A driverless vehicle has a safety laser scanner at two opposite corners of its welded steel base, and this part carries one of them; 400 are needed a year. Take the scanner's upright axis at its foot as datum, with x outward along the vehicle and y outward to its side. The scanner weighs 0.7 kg, has a 64 mm square foot turned by 45°, and takes M5 screws from below at (17, -17) and (-18.4, 18.4). Its cable leaves downward at (13, 13). Two upright 4 mm steel sheets end 4 mm below the foot: one across the vehicle at x -12 to -8, and one along it at y 52 to 56, ending at x -8. The skirt's inside faces are at x 66 and y 56, with a 43 mm corner radius. A fitter may lean on the outer edge with 200 N.

The scanner stands almost over the cross sheet, so a flat plate on the two sheet edges is enough. I cut it by laser from 4 mm S235, which fills the height left and welds to the cross sheet without trouble.

The plate measures 126 x 128 mm. It overhangs the cross sheet by 72 mm, so 200 N at the edge gives 14.4 N m, or about 42 MPa over the full width. Its outer corner has a 45 mm radius and its end edge stays 2 mm inside the skirt. The two inner corners are rounded to 5 mm.

Two 5.5 mm holes take the scanner's screws from below, and a 14 mm hole lets the cable through. The inner screw's 8.5 mm head comes within 2.1 mm of the cross sheet, where a 3 mm fillet would keep it from seating. I therefore leave 20 mm out of the weld on the sheet's inner face, from y 8 to 28, which clears the head by 5 mm or more at each end; the one on its outer face runs through. About 100 mm of the inner weld remain. With the plate tipping about the sheet's outer face, 200 N at the edge pull on them with 200 x 72 / 4 = 3600 N, or about 17 MPa in a 2.1 mm throat. The model shows no welds, so a comment in it gives the gap. It is powder-coated with the base after welding.

The model, in CadQuery:

```python
"""Scanner seat. The origin is on the floor under the vehicle's middle: the scanner's axis meets its foot at (502, -262, 248), and outward to the side is -y."""

import cadquery as cq

HALF_L, HALF_W, CORNER = 570, 320, 45
SKIN = 2
IN_L, IN_W, IN_CORNER = HALF_L - SKIN, HALF_W - SKIN, CORNER - SKIN
SEAM_X = 467  # between side and end panels
NOTCH_Y = 180
SCANNER_AT = (502, -262)
STEEL = 4
SCANNER_Z = 248
CLEAR = {3: 3.4, 4: 4.5, 5: 5.5, 6: 6.6, 8: 9, 10: 11}

SCANNER = cq.Plane(origin=(*SCANNER_AT, SCANNER_Z), xDir=(1, 1, 0), normal=(0, 0, 1))
SCANNER_SCREWS, SCANNER_LEAD = [(24, 0), (-26, 0)], (0, -18)

x, y = SEAM_X - 27, -NOTCH_Y - 10
seat = (
    cq.Workplane("XY", origin=(x, -IN_W, SCANNER_Z - STEEL))
    .box(IN_L - 2 - x, y + IN_W, STEEL, centered=False)
    .edges("|Z and >X and <Y")
    .fillet(IN_CORNER + 2)
    .edges("|Z and >Y")
    .fillet(5)
)
seat = (
    seat.copyWorkplane(cq.Workplane(SCANNER))
    .pushPoints(SCANNER_SCREWS)
    .hole(CLEAR[5])  # the weld on the cross sheet's inner face leaves out y -290 to -270, beside a screw's head
    .pushPoints([SCANNER_LEAD])
    .hole(14)
)

result = seat
```
